The ratings of a current transformer have to stay readable on top of its housing for its whole life in a switchboard, at up to 50 °C.

- The label lies in a recess on an arched roof. The recess floor has a radius of 49.4 mm, curved across the housing's width.
- The recess is 0.6 mm deep at the seam and about 0.25 mm at its front end, 26.2 mm long along the arch's axis and at least 26 mm wide, with no rim at its sides.
- A welded seam between two polycarbonate shells crosses the floor, 7.5 mm from the middle.
- Screwdrivers pass close by on both sides, so no edge may catch a blade.
- Quantity: 50,000 a year.

A printed film is the cheapest carrier for this much text, and polyester film with adhesive stands the warmth. It is cut on a steel-rule die.

At 0.15 mm thick the film follows the 49.4 mm radius easily and bridges the seam. It also lies below the rims at the recess's ends, by about 0.1 mm at the front and 0.35 mm at the rear; at the open sides its edge stands only 0.15 mm above the floor.

The outline is 25.5 mm along the arch's axis and 23 mm across. That leaves 0.35 mm at each end and at least 1.5 mm at each side for placing it. The corners are rounded to 1.5 mm, because square corners lift first.

The model, in CadQuery:

```python
"""Rating label."""

import cadquery as cq

ARCH_R = 50
BED_DEPTH = 0.6
BED_R = ARCH_R - BED_DEPTH
FILM_T, LABEL_R, RATING_W, RATING_L = 0.15, 1.5, 23, 25.5

outline = (
    cq.Workplane("XY")
    .box(RATING_W, RATING_L, 2 * RATING_W)
    .edges("|Z")
    .fillet(LABEL_R)
)

result = (
    cq.Workplane("XZ")
    .center(0, -BED_R)
    .circle(BED_R + FILM_T)
    .circle(BED_R)
    .extrude(RATING_L, both=True)
    .intersect(outline)
)
```
